The front of a 3.1 kg robot vacuum rests on one swivelling caster, and this is the roller in it. It turns on a fixed steel pin of 2.94 mm diameter, whose axis runs 9.5 mm above the floor, between acetal cheeks 14 mm apart; the pocket's ends are 10.2 mm from the axis. It carries about 10 N at up to 0.3 m/s, swivels under load at every turn, and meets grit, hair and damp floors without ever being oiled. We need 100,000 a year.

At 0.3 m/s a 19 mm roller turns at 300 rpm, and 10 N on a 2.94 mm pin over 13.4 mm averages only 0.25 MPa. Acetal can run dry on steel at that, so there is no bush. Injection moulding gives the finished shape.

The tread is a barrel, 19 mm across in the middle and 15 mm at its edges. It touches a hard floor near the crown only, so it scrubs little when the caster swivels. The mould parts on that crown.

Made solid, the roller would have a wall of more than 6 mm and would sink as it cooled. I hollow both sides down to a 2 mm web between rim and hub. The bore is 3.16 mm in the middle and opens to 3.32 mm at the ends, so a core pin draws from each side. The hub stands 0.2 mm proud of the 13 mm rim. Only its small end faces can rub on the cheeks, with about 0.6 mm of end play.

The model, in CadQuery:

```python
"""Caster roller."""

import cadquery as cq

CASTER_ROLLER = (19, 13)

r, w = CASTER_ROLLER[0] / 2, CASTER_ROLLER[1] / 2

result = (
    cq.Workplane("XZ")
    .moveTo(r - 2, -w)
    .threePointArc((r, 0), (r - 2, w))
    .polyline(
        [(r - 3.3, w), (r - 3.5, 1), (3.2, 1), (3, w + 0.2), (1.66, w + 0.2), (1.58, 0),
         (1.66, -w - 0.2), (3, -w - 0.2), (3.2, -1), (r - 3.5, -1), (r - 3.3, -w)],
        includeCurrent=True,
    )
    .close()
    .revolve(360, (0, 0, 0), (0, 1, 0))
)
```
